This is the moving half of a robot's right elbow, between a servo and the forearm. Datum: the elbow's axis and the forearm's middle plane, arm hanging.

- Outward, 26.1 from the plane: the servo's disc horn, with four M3 threads on a 16 mm circle. It gives up to 3.2 N m.
- Inward, from 25 to 30: a 624 ball bearing (4 x 13 x 5) on a fixed M4 screw.
- Between them, the fixed holder fills 24 inward to 9.7 outward. Its lower end is round, radius 24, and it rises 48 wide. From there to the horn stands only the servo's case, 20 wide, from 10.1 below the axis to 30.3 above. The screw heads on its ears end 14 outward.
- The forearm's top face, 37 wide, runs from 32 behind and 42 below the axis to 52 ahead and 91 below. From its rear end it has M4 threads at 20 and 42, and a 14 mm hole at 74.
- The elbow bends from -10 to 90 degrees. Gaps that close keep 25 mm for fingers, also to the upper arm's rigid cover, which ends 77 above the axis.

Ten a year.

The joint is held on both sides, so the piece is a yoke, 62 mm wide. Its shape of cheeks, pocket and slanted foot suits printing in PA12, painted black. Only the bearing's seat needs accuracy: it is reamed to 13.02 mm, which leaves room for adhesive.

The outer cheek is 4.9 mm thick and takes the horn's screws. At 3.2 N m each carries 3.2/(4 × 0.008) = 100 N. The inner cheek is 5.7 mm, enough for the 5 mm bearing.

Fingers set the profile. A lip follows the holder's round end at a steady 2 mm, so nothing closes there. Ahead of it a pocket reaches 49 mm from the axis, 25 more than the holder. The front face lies 52 mm ahead; at 90 degrees it stands 52 up, 25 below the cover.

Beside the servo the lip comes further in. At 26 mm from the axis its edges would pass the case's lower corners, 14.2 from it, at 26 - 14.2 = 11.8 mm where 16 stood open, and could crush a finger. So the lip is thickened inward to a radius of 17 mm, from 15 mm outward of the middle plane, 1 past the screw heads, to the horn's cheek. It clears the corners by 2.8 mm and leaves gaps of 7 at most, too tight for a finger.

Toward the forearm the yoke narrows to 38 mm. A tapered peg locates the forearm, and two M4 screws in deep counterbores clamp it through 10 mm of nylon.

The part in build123d (millimetres):

```python
"""Right knuckle."""

import math
from build123d import *

SEAM = 0.3
CLEAR = {2: 2.4, 3: 3.4, 4: 4.5, 5: 5.5, 8: 8.4}
COUNTERBORE = 8.4
FINGER_GAP = 25
KNUCKLE = [(-20, 29), (4, 35), (29, 19), (32, -18), (52, -54), (52, -91), (-32, -42), (-33, -20)]
KNUCKLE_HALF, KNUCKLE_TAPER, KNUCKLE_ROUND, KNUCKLE_BLEND, KNUCKLE_LIP = 31, 20, 24, 2, 6
FOREARM = [(KNUCKLE[-2], KNUCKLE[-3], 18.5), ((-33, -113), (41, -144), 17), ((-20, -171), (27, -191), 15), ((-16, -217), (17, -228), 13)]
FOREARM_SCREWS, FOREARM_PEG, PEG_D, FOREARM_GRIP = (20, 42), 74, 14, 10  # along the joint from its rear end
TONGUE_R = 24
SERVO_LIP_R, SERVO_LIP_Y = 17, 15  # beside the servo the lip is thicker, against crushed fingers: its inner radius, and where that starts
CHEEK_IN = -25.3
HORN_Y = 26.1
HORN_PCD = 16
IDLER = (4, 13, 5)
IDLER_SEAT = IDLER[1] + 0.02  # reamed, with room for the adhesive
HEAD = (Align.CENTER, Align.CENTER, Align.MAX)
ADD = Mode.ADD
CUT = Mode.SUBTRACT


def sin(angle):
    return math.sin(math.radians(angle))


def cos(angle):
    return math.cos(math.radians(angle))


def polar(r, angle):
    return r * cos(angle), r * sin(angle)


def circle_of(d, count, first=0):
    return [polar(d / 2, first + 360 * k / count) for k in range(count)]


def facing(at, way):
    """A place at a point, with its z along way."""
    return Plane(origin=at, z_dir=way).location


def across(points, y, way):
    """Places for (x, z) points on a face at y that looks along way times y."""
    return [facing((x, y, z), (0, way, 0)) for x, z in points]


def forearm_joint():
    """The joint between knuckle and forearm: x along it from its rear end, z toward the elbow."""
    (x0, z0), (x1, z1), _ = FOREARM[0]
    return Plane(origin=(x0, 0, z0), x_dir=(x1 - x0, 0, z1 - z0), z_dir=(z0 - z1, 0, x1 - x0)).location


HORN_SCREWS = circle_of(HORN_PCD, 4, 45)


def forearm_screws(z=0):
    return [forearm_joint() * Pos(x, 0, z) for x in FOREARM_SCREWS]


def holes(d, places, depth, out=1):
    """Holes that run down the z of each place, from a little outside it."""
    with Locations(*[place * Pos(0, 0, out) for place in places]):
        Cylinder(d / 2, depth + out, align=HEAD, mode=CUT)


def outline(points, plane=Plane.XY):
    with BuildSketch(plane) as sketch:
        Polygon(*points, align=None)
    return sketch.sketch


def prism(points, plane, start, end, mode=ADD):
    extrude(outline(points, plane.offset(start)), amount=end - start, dir=plane.z_dir, mode=mode)


hand = -1

wide, slim, room, pocket = KNUCKLE_HALF, FOREARM[0][2] + 0.5, TONGUE_R + 2, TONGUE_R + FINGER_GAP
joint = Plane(forearm_joint())
with BuildPart() as yoke:
    with BuildSketch(Plane.XZ) as side:
        Polygon(*KNUCKLE, align=None)
        fillet([v for v in side.vertices() if (round(v.X), round(v.Y)) not in FOREARM[0]], KNUCKLE_ROUND)
    extrude(amount=wide, both=True)
    fillet([e for e in yoke.edges() if abs(e.center().Y) > 1 and joint.to_local_coords(e.center()).Z > 1], KNUCKLE_BLEND)
    for k in (1, -1):  # it narrows to the forearm
        prism([(k * slim, 0), (k * wide, 0), (k * wide, KNUCKLE_TAPER)], Plane(joint.location * Plane.YZ.location), -80, 160, CUT)
    with BuildSketch(Plane.XZ.offset(-HORN_Y)):
        Circle(SERVO_LIP_R)
        Polygon((-80, 0), (KNUCKLE_LIP, 0), (KNUCKLE_LIP, -pocket), (80, -pocket), (80, 60), (-80, 60), align=None)
    extrude(amount=HORN_Y - CHEEK_IN, mode=CUT)
    holes(2 * room, across([(0, 0)], SERVO_LIP_Y, 1), SERVO_LIP_Y - CHEEK_IN, 0)  # room for the holder's round end
    holes(IDLER_SEAT, across([(0, 0)], -wide, -1), wide + CHEEK_IN)
    holes(CLEAR[3], across(HORN_SCREWS, wide, 1), wide - HORN_Y)
    with Locations(forearm_joint() * Pos(FOREARM_PEG, 0)):
        Cone(PEG_D / 2 - 0.7, (PEG_D - SEAM) / 2, 6, align=HEAD)
    holes(CLEAR[4], forearm_screws(FOREARM_GRIP), FOREARM_GRIP)
    holes(COUNTERBORE, forearm_screws(FOREARM_GRIP + 45), 45)
    if hand < 0:
        mirror(about=Plane.XZ, mode=Mode.REPLACE)

result = yoke.part
```
